- Spine inside a hand pipette, above the motor. Datum: feed screw's axis, z up from the motor ears' top, y to the rear.
- Motor: 15 mm body up to z 11.7; 2.2 mm screws rise 10.7 mm at x ±10.
- Main board: back at y −6.8; 2.2 × 6.5 mm screws at x ±8.5, z 23.2 and x ±10.7, z 53.2.
- Head board: underside at z 79.7, same screws at x ±11.5; 5 N knob presses.
- Pouch cell, 20 × 8 × 42 mm: front at y 3.1, foot at z 20.7, leads on top at x 6; foam presses it forward.
- Screw's flag, 11 mm wide with a 3.7 mm hub, moves between z 19.7 and 45.2, read from the front.
- Housing bosses clamp at y ±0.7 round 2.2 mm screws, x ±12.3, z 68.2.
- Free width: 26.2 mm at z 27.2, 28.8 at 56.7, 30.2 at 86.7.
- Yearly: 20,000.

Two boards, a cell and a moving screw have to be held in fixed places within a narrow housing. A flat web 1.4 mm thick, in the plane where the housing clamps, is the backbone. Rails 4.4 mm deep along both sides stiffen it.

The soft cell must never touch the screw. It lies on a bed whose wall is 1 mm thick, with a channel 12 mm wide in front for the 11 mm flag. The channel's floor is 0.25 mm behind the flag's hub. The pocket is 20.5 × 42.4 mm inside, and one upper corner is left open for the leads.

Below, the web divides into two legs beside the motor. Their posts stand 15.4 mm apart, which clears the 15 mm body. The screw posts are about 4.6 mm thick, leaving about 1.4 mm of wall round the pilot holes.

Glass-filled nylon is stiff and takes tapping screws directly. The mould opens front to back, and slides at both ends core the upright holes.

The model, in build123d:

```python
"""Frame. Here z counts from the pipette's lower end: the motor ears' top, the brief's z 0, lies at z 119.3."""

from build123d import *

CUT = Mode.SUBTRACT
UP = (Align.CENTER, Align.CENTER, Align.MIN)
DRAFT = 0.6
RIB = 1
PILOT_D = 1.75
CLEAR_D = 2.5
BOSS_D = 4.6
SHORT = 6.5
LONG = 13
TOP_SCREW = (12.3, 187.5, 3)
PLATE_Z = 117
PLATE_T = 1.5
MOTOR_Z = PLATE_Z + PLATE_T
EAR_X = 10
EAR_T = 0.8
WEB, RAIL_X, CORNER_R, ROOT_R, BOARD_T = 1.4, 10.9, 0.6, 0.5, 1
BOARD_Y = -7.8
BOARD_HOLES = [(8.5, 142.5), (10.7, 172.5)]
CELL = (20, 8, 42)
CELL_Y = 3.1
CELL_Z = 140
SHELF_Z, CROWN_Z, CHANNEL_W = CELL_Z - 1.5, CELL_Z + CELL[2] + 1.5, 12
POCKET, POCKET_H, POCKET_WALL, POCKET_GAP = (CELL[0] + 0.5, CELL[2] + 0.4), 7.5, 1.3, 7.8
HEAD_Z = 199
HEAD_X = 11.5


def across(y):
    """The sketch plane at that depth, with X across and Z up; its normal points to the front."""
    return Plane.XZ.offset(-y)


def pair(x, z):
    return Locations((-x, z), (x, z))


foot, shelf, crown = MOTOR_Z + EAR_T, SHELF_Z, CROWN_Z
middle = (shelf + crown) / 2
back = Plane((0, 0, middle), x_dir=(-1, 0, 0), z_dir=(0, 1, 0))
with BuildPart() as room:  # for the cell; one corner is open for its leads
    with BuildSketch(back.offset(WEB / 2)):
        RectangleRounded(*POCKET, CORNER_R)
        Rectangle(POCKET[0] / 2, POCKET[1], align=(Align.MAX, Align.MIN))
        Rectangle(POCKET_GAP, 2 * POCKET[1])
    extrude(amount=POCKET_H, taper=-DRAFT)
    fillet(room.edges().group_by(Axis.Y)[0], ROOT_R)
with BuildPart() as pocket:
    with BuildSketch(back) as outline:
        Rectangle(*(size + 2 * POCKET_WALL for size in POCKET))
        fillet([v for v in outline.vertices() if v.X > 0 or v.Y < 0], CORNER_R + POCKET_WALL)
    extrude(amount=POCKET_H, taper=DRAFT)
    add(room, mode=CUT)
with BuildPart() as bed:  # the cell lies on it, walled off from the channel of screw and flag
    with BuildSketch(back):
        Rectangle(CHANNEL_W + 2.2, crown - shelf)
    extrude(amount=CELL_Y, taper=DRAFT)
    fillet(bed.edges().group_by(Axis.Y)[-1].sort_by(Axis.Z)[1:], CORNER_R + RIB)
with BuildPart() as channel:
    with BuildSketch(across(CELL_Y - RIB)):
        with Locations((0, middle - 1.2)):
            Rectangle(CHANNEL_W, crown - shelf)
    extrude(amount=CELL_Y, taper=-DRAFT)
    fillet(channel.edges().sort_by(Axis.Y)[4:], CORNER_R)
with BuildPart() as frame:
    with BuildSketch(across(0)):
        Polygon((0, shelf), (8.2, shelf), (8.2, foot + 2), (11.8, foot + 2), (11.8, crown - 2), (14.5, crown + 1.5), (14.6, HEAD_Z - 8), (13, HEAD_Z - 5), (9.4, HEAD_Z - 5),
                (9.4, crown), (0, crown), align=None)
        mirror(about=Plane.YZ)
    extrude(amount=WEB / 2, both=True)
    add(bed)
    fillet(frame.edges(Select.NEW).group_by(SortBy.LENGTH)[-1], CORNER_R)
    with BuildSketch(across(0)):  # rails
        with pair(RAIL_X, (foot + 8 + crown) / 2):
            Rectangle(1.2, crown - foot - 8)
    extrude(amount=2.2, both=True, taper=DRAFT)
    fillet([e for e in frame.edges(Select.NEW) if e.length > CELL[2] and abs(e.center().X) < RAIL_X], ROOT_R)
    add(pocket)
    add(channel, mode=CUT)
    for x, z in BOARD_HOLES:
        with BuildSketch(across(0)):
            with pair(x, z):
                Circle(BOSS_D / 2)
        extrude(amount=-BOARD_Y - BOARD_T, taper=DRAFT)
        with Locations(across(BOARD_Y + BOARD_T + SHORT - 0.4)), pair(x, z):
            Cone(PILOT_D / 2 - 0.03, PILOT_D / 2 + 0.03, SHORT - 0.4, align=UP, mode=CUT)
    with Locations((0, 0, foot)), pair(EAR_X, 0):
        Cylinder(BOSS_D / 2, LONG, align=UP)
        Cone(PILOT_D / 2 + 0.04, PILOT_D / 2 - 0.04, LONG - 1.5, align=UP, mode=CUT)
    with Locations((0, 0, HEAD_Z - SHORT - 1)), pair(HEAD_X, 0):
        Cylinder(BOSS_D / 2, SHORT + 1, align=UP)
    with Locations((0, 0, HEAD_Z - SHORT + 0.2)), pair(HEAD_X, 0):
        Cone(PILOT_D / 2 - 0.03, PILOT_D / 2 + 0.03, SHORT - 0.2, align=UP, mode=CUT)
    with Locations(across(WEB)), pair(*TOP_SCREW[:2]):
        Hole(CLEAR_D / 2 + 0.15, 2 * WEB)

result = frame.part
```
